This is the fixed lower part of a controller housing that rides up and down on a lift carriage. A separate lid will close the rest, to 120 mm overall height. Technicians reach the board from behind.

Datum: lower front edge, mid-length. The carriage has M5 threads against the front face, 30 mm either side, 50 and 80 mm up. Two end plates, 106.4 mm deep, 117 mm high and 8 mm thick, with their lower corners rounded to 4 mm, close the ends; their middles are 216 mm out, with M4 threads from below at 32 and 78 mm back. The board is 150 x 80 mm, centred 20 mm to the right and 55 mm back, with M3 holes 5 mm in from its edges.

M16 cable glands go in the floor at 120 and 165 mm left, 55 mm back, and in the front at 75 mm right, 70 mm up. The full box weighs about 2 kg. Hands will touch the edges. 20 a year.

The part needs a front to bolt on, a floor for the board and an open back. I fold one laser-cut 1.5 mm sheet of 5052-H32 into a U with two bends; the end plates close and stiffen it.

It is 440 mm long, so its ends are flush with the end plates. Outside depth is 110 mm, which leaves 107 mm inside and 0.3 mm on each side of the plates.

The front wall is 90 mm high because the upper carriage bolts, at 80 mm, and the gland at 70 mm must both stay in it. The rear wall is only 20 mm. With the lid off, the back is open above that, so plugs and board screws can be reached.

All holes are cut flat before folding: 5.5 mm for the carriage, 4.5 mm for the end plates, 3.4 mm for the board and 16.2 mm for the glands. The inside bend radius is 1.5 mm. Outer edges are broken by 0.25 mm for the sake of hands.

The part in FreeCAD (millimetres):

```python
"""Box pan. The controller box has its origin at its lower front edge."""

import math
import FreeCAD as App
import Part
from FreeCAD import Vector

Y = Vector(0, 1, 0)
Z = Vector(0, 0, 1)
BOTH = (1, -1)
CLEAR = {3: 3.4, 4: 4.5, 5: 5.5, 6: 6.6, 8: 9, 10: 11}  # ISO 273, medium
EDGE_BREAK, FINGER = 0.25, 12  # cut edges of sheet are broken, also round openings that a finger enters
GLAND_HOLE = 16.2
BOARD_INSET = 5
SPINE_X, SPINE_T = 25, 10
BOX_HALF = 220
BOX_D = 110
BOX_T = 1.5
BOX_END_T = 8
BOX_SEAMS, BOX_BOLT_ZS, BOX_SCREW_YS = (90, 20), (50, 80), (32, 78)  # from the box's lower front edge
BOX_BOLTS = [(s * (SPINE_X + SPINE_T / 2), z) for s in BOTH for z in BOX_BOLT_ZS]
BOX_SCREWS = [(s * (BOX_HALF - BOX_END_T / 2), y) for s in BOTH for y in BOX_SCREW_YS]
BOX_GLAND_XS = (-120, -165)
SEAT_GLAND = (75, 70)
MAIN_BOARD, MAIN_BOARD_X = (150, 80), 20


def bore(points, way, d, depth):
    return [Part.makeCylinder(d / 2, depth, Vector(*p), way) for p in points]


def at_y(y, points):
    return [(x, y, z) for x, z in points]


def at_z(z, points):
    return [(x, y, z) for x, y in points]


def corners(size, inset, middle=(0, 0)):
    return [(middle[0] + a * (size[0] / 2 - inset), middle[1] + b * (size[1] / 2 - inset)) for a in BOTH for b in BOTH]


def line(a, b):
    return Part.makeLine(Vector(-BOX_HALF, *a), Vector(-BOX_HALF, *b))


def bend(y, z, r, start):
    """A quarter circle about (y, z), from the start angle on."""
    angles = [math.radians(start + a) for a in (0, 45, 90)]
    return Part.Arc(*[Vector(-BOX_HALF, y + r * math.cos(a), z + r * math.sin(a)) for a in angles]).toShape()


def is_cut_edge(e):
    """Long cut edges of the sheet, and the rims of openings that a finger enters."""
    if isinstance(e.Curve, Part.Circle) and e.Closed:
        return 2 * e.Curve.Radius >= FINGER
    c = e.CenterOfMass
    at_end = abs(abs(c.x) - BOX_HALF) < 0.01 and abs(e.Length - BOX_T) > 0.01
    at_seam = abs(e.Length - 2 * BOX_HALF) < 0.01 and any(abs(c.z - z) < 0.01 for z in BOX_SEAMS)
    return at_end or at_seam


t = BOX_T
r_out = 2 * BOX_T
r_in = BOX_T
front, back = r_out, BOX_D - r_out  # middles of the bends
section = Part.Wire([
    line((0, BOX_SEAMS[0]), (0, r_out)),
    bend(front, r_out, r_out, 180),
    line((front, 0), (back, 0)),
    bend(back, r_out, r_out, 270),
    line((BOX_D, r_out), (BOX_D, BOX_SEAMS[1])),
    line((BOX_D, BOX_SEAMS[1]), (BOX_D - t, BOX_SEAMS[1])),
    line((BOX_D - t, BOX_SEAMS[1]), (BOX_D - t, r_out)),
    bend(back, r_out, r_in, 270),
    line((back, t), (front, t)),
    bend(front, r_out, r_in, 180),
    line((t, r_out), (t, BOX_SEAMS[0])),
    line((t, BOX_SEAMS[0]), (0, BOX_SEAMS[0])),
])
pan = Part.Face(section).extrude(Vector(2 * BOX_HALF, 0, 0))

holes = bore(at_y(0, BOX_BOLTS), Y, CLEAR[5], BOX_T)
holes += bore(at_y(0, [SEAT_GLAND]), Y, GLAND_HOLE, BOX_T)
holes += bore(at_z(0, BOX_SCREWS), Z, CLEAR[4], BOX_T)
holes += bore([(x, BOX_D / 2, 0) for x in BOX_GLAND_XS], Z, GLAND_HOLE, BOX_T)
holes += bore(at_z(0, corners(MAIN_BOARD, BOARD_INSET, (MAIN_BOARD_X, BOX_D / 2))), Z, CLEAR[3], BOX_T)
pan = pan.cut(holes).Solids[0]

result = pan.makeChamfer(EDGE_BREAK, [e for e in pan.Edges if is_cut_edge(e)])
Part.show(result)
```
